- One part, 25,000 a year, must seal any cord of 10 to 19 mm into a connector housing to IP67. The cord clamp takes up to 21.8 mm; the seal should follow.
- The user has hand tools and tightens the gland nut by hand; it should feel the same on every cord.
- Datum: the housing's rear end. The entry bore is 33.7 mm, narrowing to 33.5 mm at a flat seat 10.5 mm deep. A 27 mm hole leads on to 13 mm deep, then a wiring room 33 mm across. Beyond 45 mm the wires need the room.
- A nylon washer, 33 mm outside, 27 mm bore and 2.5 mm thick, starts flush with the rear end; the nut drives it 1.6 mm in.
- The clamp takes the cord's pull, but lets the cord shift a few millimetres sideways.
- Outdoors, hosed down, with oil and food fats.

Housing and cord are sealed separately, so the nut feels the same on every cord.

The nut always squeezes a ring 8 mm high by 1.6 mm, or 20%, against the flat seat. Its 3.5 mm wall then swells by about 0.4 mm each way; at 31.4 mm outside and 24.4 mm inside it has room for that, clear of a 19 mm cord.

A sleeve 2 mm thick seals the cord, in steps of 18, 15.5, 13, 11, 9.5 and 8 mm bore. The user cuts it just past the widest step that the cord stretches by a tenth; the stretch is then 10 to 31%. It also follows a cord that shifts.

A 27.7 mm collar holds the washer, and a 34.2 mm band grips the entry bore.

Nitrile resists oil and fat; 50 Shore A suits a hand-tightened nut. It is compression moulded over a stepped core and parted at the washer's shoulder, away from the seat.

The part in OpenSCAD (millimetres):

```openscad
// Grommet. The nut squeezes its ring onto the seat, clear of any cord; its sleeve is stretched round the jacket.

$fn = 96;

PLAY = 0.2;
SEAT_D = 33.5;
SEAT_BORE = 27;
SEAT_Z = 10.5;
ROOM_Z = 13;  // wiring room
CORD_STEPS = [18, 15.5, 13, 11, 9.5, 8];
STEP_L = 4.5;
STEP_CONE = 1.5;
STEP_T = 2;
GROMMET_D = 31.4;
GROMMET_BORE = 24.4;
GROMMET_GRIP = 0.7;
GROMMET_BAND = 1.2;
WASHER_T = 2.5;

// The grommet's inside as [radius, z]: its ring, then the steps of its sleeve.
steps = [for (k = [0 : len(CORD_STEPS) - 1], up = [STEP_CONE, STEP_L])
    [CORD_STEPS[k] / 2, ROOM_Z + k * STEP_L + up]];
bore = concat([[GROMMET_BORE / 2, 0.5], [GROMMET_BORE / 2, SEAT_Z - STEP_CONE]], steps);

collar = (SEAT_BORE + GROMMET_GRIP) / 2;
band = (SEAT_D + GROMMET_GRIP) / 2;
r = GROMMET_D / 2;

rotate_extrude()
    polygon(concat(
        [
            [collar, 0.5],
            [collar, WASHER_T],
            [band, WASHER_T],
            [band, WASHER_T + GROMMET_BAND],
            [r, WASHER_T + 2 * GROMMET_BAND],
            [r, SEAT_Z],
            [SEAT_BORE / 2 - PLAY, SEAT_Z]
        ],
        [for (p = steps) [p[0] + STEP_T, p[1]]],
        [for (i = [len(bore) - 1 : -1 : 0]) bore[i]]
    ));
```
